- Closes the top of a small sealant barrel, and guides and seals the plunger that runs through it.
- Plunger: 22 mm, hard chromed, 300 mm of stroke, slow.
- Barrel: flat top, 65 mm outside and 25 mm inside, with four M6 threads on a 48 mm circle. Screws are M6 x 45 and need about 15 mm of thread.
- Seals to be housed, both open to the barrel: a rod seal 22 x 30 x 8 mm, and an O-ring 30 x 2 mm against the barrel's top.
- Pressure: 18.6 MPa working, 25 MPa at most.
- The sealant is abrasive. No oil may reach it.
- 200 a year.

Since the plunger is hard and runs without oil, its guide should be the softer partner: phosphor bronze, turned in one piece.

From the pressure side the bore has three diameters. A recess 35.4 mm across and 1.5 mm deep squeezes the 2 mm O-ring by a quarter. The 30 mm bore continues to 8.5 mm, which gives the rod seal 0.5 mm of play. The remaining 21.5 mm guides the plunger at 22.08 mm, about one diameter long.

This guide bore begins with a sharp edge right behind the rod seal. A 0.5 mm chamfer like those on the other edges would widen the gap there from 0.04 to 0.54 mm, and 25 MPa would press the seal's heel into it. So the edge is only deburred, by 0.1 mm at most.

That makes 30 mm of height, and an M6 x 45 screw keeps its 15 mm of thread. The recess has a 0.5 mm chamfer at its mouth, which makes it 36.4 mm across there. Pressure lifts the gland with at most 25 x π/4 x (36.4² - 22²) = 16.5 kN, or 4.1 kN a screw. The four 6.6 mm holes leave 3 mm of metal to the O-ring's recess, and 2.5 mm at its mouth. The outside matches the barrel at 65 mm.

The part in FreeCAD (millimetres):

```python
"""Catalyst gland."""

import math
import FreeCAD as App
import Part
from FreeCAD import Vector

plunger, barrel, seal, screw, circle, count = 22, 65, 30, 6, 48, 4
O_RING_RECESS, SEAL_PLAY = (2.7, 1.5), 0.5  # wide and deep, for a cord of 2; along the rod seal
GLAND_H = 30
SEAL_H = 8
CLEAR = {4: 4.5, 5: 5.5, 6: 6.6, 8: 9, 10: 11, 12: 13.5, 16: 17.5, 20: 22}
edge = 0.5


def circle_of(d, count=4, start=45):
    return [(d / 2 * math.cos(t), d / 2 * math.sin(t)) for t in (math.radians(start + 360 * k / count) for k in range(count))]


def turned(points):
    """A piece of revolution about z, from z = 0."""
    outline = [Vector(r, 0, z) for r, z in points]
    half = Part.Face(Part.makePolygon(outline + outline[:1]))
    return half.revolve(Vector(0, 0, 0), Vector(0, 0, 1), 360)


def gland_screws():
    """Evenly spaced, half a step off the y axis."""
    return circle_of(circle, count, 90 + 180 / count)


(wide, deep), groove = O_RING_RECESS, SEAL_H + SEAL_PLAY
guide = (plunger + 0.08) / 2
outer = barrel / 2
rod_seal = seal / 2
recess = rod_seal + wide

gland = turned([
    (outer - edge, 0),
    (outer, edge),
    (outer, GLAND_H - edge),
    (outer - edge, GLAND_H),
    (guide + edge, GLAND_H),
    (guide, GLAND_H - edge),
    # the guide's edge stays sharp behind the rod seal; deburr it by 0.1 at most
    (guide, groove),
    (rod_seal, groove),
    (rod_seal, deep + edge),
    (rod_seal + edge, deep),
    (recess, deep),
    (recess, edge),
    (recess + edge, 0),
])

holes = [Part.makeCylinder(CLEAR[screw] / 2, GLAND_H + 2, Vector(x, y, -1)) for x, y in gland_screws()]

result = gland.cut(holes)
Part.show(result)
```
